Hot water has to be spread over a bed of ground coffee, through a part that the user takes off by hand for cleaning.

It closes the lower end of a round collar, 50 mm inside and 52 mm outside. The collar has two opposite bayonet slots: a way up 8.7 mm wide, a 35° turn, and a pocket 7.8 mm wide. The turning leg is 1.4 mm high. The pocket's floor is the datum for heights.

- A silicone lip, 40 to 42 mm across, presses down on the part with about 5 N and seals it.
- Water: 0.5 L/min, pumped, up to 96 °C.
- The coffee bed is about 130 mm across, some 50 mm or more below.
- The basket's rim slides past 8.6 mm below the datum.
- The head's opening round the collar is 96 mm across.
- 3,000 a year.

Fingers, hot water and a sealing lip all meet here, so I make it from one piece of 1 mm 304 sheet. A laser-cut blank is dished and folded in one press stroke, trimmed, pierced and then tumbled to deburr all its edges.

The disk is 49.4 mm across, 0.3 mm clear of the collar all round. Its outer band stays flat for the lip. Inside that a 4 mm dish has a 45° slope. Six 1.5 mm holes in the slope throw water outward, and three in the floor, 9 mm from the axis, wet the middle. Together they have 15.9 mm², so the water passes at about 0.5 m/s; the spread has to be tested. Such holes can scale up, which is why the disk comes off.

Two ears 7 mm wide pass through the slots. Outside the collar they widen to 14 mm and fold down as finger grips. These end 7 mm below the datum, 1.6 mm above the passing basket. Square lower corners of 1 mm sheet could cut a wet finger, so these have a 2 mm radius. Burrs could cut it too, which is why the disk is tumbled last, with stones too big to lodge in its holes.

The model, in CadQuery:

```python
"""Spray disk."""

import math

import cadquery as cq

T = 1  # stainless sheet; bends have two thicknesses of inside radius
SPRAY_R = 26
SPRAY_DISH = 4
SPRAY_DISH_R = 13
SPRAY_BEND = 2
EAR_W, GRIP_W, GRIP_R, GRIP_H = 7, 14, 36, 7
SPRAY_HOLE, SPRAY_OUTER, SPRAY_INNER, SPRAY_INNER_R = 1.5, 6, 3, 9  # jets from the dish's slope and from its floor

# The spray disk's sheet, from its axis: floor, 45 degree slope, rim and finger grips
mitre = T / 2 * math.tan(math.radians(22.5))
rim_r = SPRAY_DISH_R + SPRAY_DISH
under = [
    (0, -SPRAY_DISH),
    (SPRAY_DISH_R + mitre, -SPRAY_DISH),
    (rim_r + mitre, 0),
    (GRIP_R - T / 2, 0),
    (GRIP_R - T / 2, -GRIP_H),
]
over = [
    (0, T - SPRAY_DISH),
    (SPRAY_DISH_R - mitre, T - SPRAY_DISH),
    (rim_r - mitre, T),
    (GRIP_R + T / 2, T),
    (GRIP_R + T / 2, -GRIP_H),
]
section = cq.Sketch().polygon(under + over[::-1] + under[:1])
for corner, radius in (
    (over[1], SPRAY_BEND),
    (under[1], SPRAY_BEND + T),
    (under[2], SPRAY_BEND),
    (over[2], SPRAY_BEND + T),
    (under[3], SPRAY_BEND),
    (over[3], SPRAY_BEND + T),
):
    section = section.vertices(cq.selectors.NearestToPointSelector((*corner, 0))).fillet(radius).reset()

disk = cq.Workplane("XZ").placeSketch(section).revolve(360, (0, 0, 0), (0, 1, 0))

# two ears, which widen outside the collar
grips = (
    cq.Workplane("XY")
    .pushPoints([(0, -GRIP_R), (0, GRIP_R)])
    .rect(GRIP_W, GRIP_W)
    .extrude(2 * GRIP_H, both=True)
    .edges("|Z")
    .fillet(2)
)
outline = (
    cq.Workplane("XY")
    .circle(SPRAY_R - T - 0.3)
    .extrude(2 * GRIP_H, both=True)
    .union(cq.Workplane("XY").rect(EAR_W, 2 * GRIP_R).extrude(2 * GRIP_H, both=True))
    .union(grips)
)
disk = disk.intersect(outline)

# the grips' lower corners are rounded for wet fingers; tumbling deburrs all edges
disk = disk.edges("|Y and <Z").fillet(2)

# jets through the slope and the floor
slope = cq.Plane(
    origin=(SPRAY_DISH_R + SPRAY_DISH / 2, 0, (T - SPRAY_DISH) / 2),
    xDir=(0, 1, 0),
    normal=(1, 0, -1),
)
jet = cq.Workplane(slope).circle(SPRAY_HOLE / 2).extrude(T, both=True)
for k in range(SPRAY_OUTER):
    disk = disk.cut(jet.rotate((0, 0, 0), (0, 0, 1), 360 * k / SPRAY_OUTER))

floor_jets = (
    cq.Workplane("XY", origin=(0, 0, T / 2 - SPRAY_DISH))
    .polarArray(SPRAY_INNER_R, 30, 360, SPRAY_INNER)
    .circle(SPRAY_HOLE / 2)
    .extrude(T, both=True)
)
disk = disk.cut(floor_jets)

result = disk
```
